A belt drives each track axle of a seabed crawler at half the speed of a 20-tooth pinion. The belt is HTD 8M, 20 mm wide, with 73 teeth, on 170 mm centres; the pinion has flanges on both sides. Design the driven pulley, of which eight are needed a year. Its seat on the stainless axle is 22 mm with a 6 mm key 20 mm long, and starts at a shoulder, our datum. A spacer clamps the pulley from 26.3 mm outboard. Screw heads on the plate behind it stand 0.3 mm past the datum, on a 70 mm circle, and another pulley begins at 28 mm, with the 35 mm flange of its plain bush reaching back to 26.5 mm. The brake can load it with 40 N m. It runs open in sea water and sand, and the belt has to go on from the outboard side.

Half speed from 20 teeth means 40, on a rim of 100.5 mm. I turn the pulley from 6061, mill the teeth and anodise it.

It has one flange, inboard, so the belt can be laid on from outside; the pinion's flanges keep the belt from wandering the other way. The toothed face is 22 mm wide. The 38 mm boss stands 1 mm proud at the back, which carries the flange 0.7 mm clear of the screw heads.

A 19 mm deep recess leaves a 5 mm web with six 20 mm holes, and 3.2 mm of rim under the teeth. At 40 N m the web between the holes sees only 3 to 4 MPa of shear. The key is the tighter spot: 40 N m at 11 mm is 3.6 kN on about 35 mm², or 104 MPa, which 6061-T6 bears.

The model, in CadQuery:

```python
"""Track pulley."""

import math
import cadquery as cq


def pitch_radius(teeth, pitch):
    return teeth * pitch / (2 * math.pi)


HUB_BUSH = (25, 28, 16.5, 35, 1.5)
END_FLOAT = 0.2
HTD = 8
HTD_LAND = 0.69
HTD_GROOVE = (5.4, 3.5)
TRACK_TEETH = (40, 20)
PULLEY_FACE, PULLEY_FLANGE, PULLEY_LIP, PULLEY_BOSS = 22, 2, 4, 38
PULLEY_W = PULLEY_FACE + 2 * PULLEY_FLANGE
SIDE_X, SIDE_T = 252, 8
SIDE_OUT = SIDE_X + SIDE_T
BELT_GAP = 1  # from the room for an outboard flange, which this pulley leaves out, to the next pulley
TRACK_PULLEY_X = SIDE_OUT + 3
INNER_BELT_X = TRACK_PULLEY_X + 1 + PULLEY_W / 2
SWING_PULLEY_X = INNER_BELT_X + PULLEY_W / 2 + BELT_GAP
LONG_SPACER_X = SWING_PULLEY_X - (HUB_BUSH[4] + END_FLOAT)
KEY_W = 6
HUB_KEYWAY = 2.8
PULLEY_SEAT = 22
TRACK_RECESS = (PULLEY_BOSS, 87, 19)
TRACK_POCKETS = (6, 62, 20)  # through the track pulley's web: count, circle, diameter

TRACK_RIM = 2 * (pitch_radius(TRACK_TEETH[0], HTD) - HTD_LAND)
TRACK_PULLEY_L = LONG_SPACER_X - TRACK_PULLEY_X

edge = 0.3
boss, rim, bore = PULLEY_BOSS / 2, TRACK_RIM / 2, (PULLEY_SEAT + 0.02) / 2
flange = rim + PULLEY_LIP
rim_start, rim_end = 1 + PULLEY_FLANGE, PULLEY_W - 1

# Half section (radius, z), with a chamfer on each edge that stands out
profile = [
    (boss - edge, 0),
    (boss, edge),
    (boss, 1),
    (flange - edge, 1),
    (flange, 1 + edge),
    (flange, rim_start - edge),
    (flange - edge, rim_start),
    (rim, rim_start),
    (rim, rim_end - edge),
    (rim - edge, rim_end),
    (boss, rim_end),
    (boss, TRACK_PULLEY_L - edge),
    (boss - edge, TRACK_PULLEY_L),
    (bore + edge, TRACK_PULLEY_L),
    (bore, TRACK_PULLEY_L - edge),
    (bore, edge),
    (bore + edge, 0),
]
pulley = cq.Workplane("XZ").polyline(profile).close().revolve(360, (0, 0), (0, 1))

# Round-bottomed tooth grooves in the rim
width, depth = HTD_GROOVE
teeth = (
    cq.Workplane("XY", origin=(0, 0, rim_start))
    .polarArray(rim, 0, 360, TRACK_TEETH[0])
    .slot2D(2 * depth, width)
    .extrude(PULLEY_FACE)
)
pulley = pulley.cut(teeth)

(inner, outer, depth), (count, circle, diameter) = TRACK_RECESS, TRACK_POCKETS
recess = (
    cq.Workplane("XY", origin=(0, 0, rim_end))
    .circle(outer / 2)
    .circle(inner / 2)
    .extrude(-depth)
)
pockets = (
    cq.Workplane("XY", origin=(0, 0, rim_end))
    .polarArray(circle / 2, 30, 360, count)
    .circle(diameter / 2)
    .extrude(-PULLEY_W)
)
pulley = pulley.cut(recess).cut(pockets)

# The hub's keyway to DIN 6885, toward +x
keyway = cq.Workplane("XY").box(PULLEY_SEAT / 2 + HUB_KEYWAY, KEY_W, 1000, centered=(False, True, True))

result = pulley.cut(keyway)
```
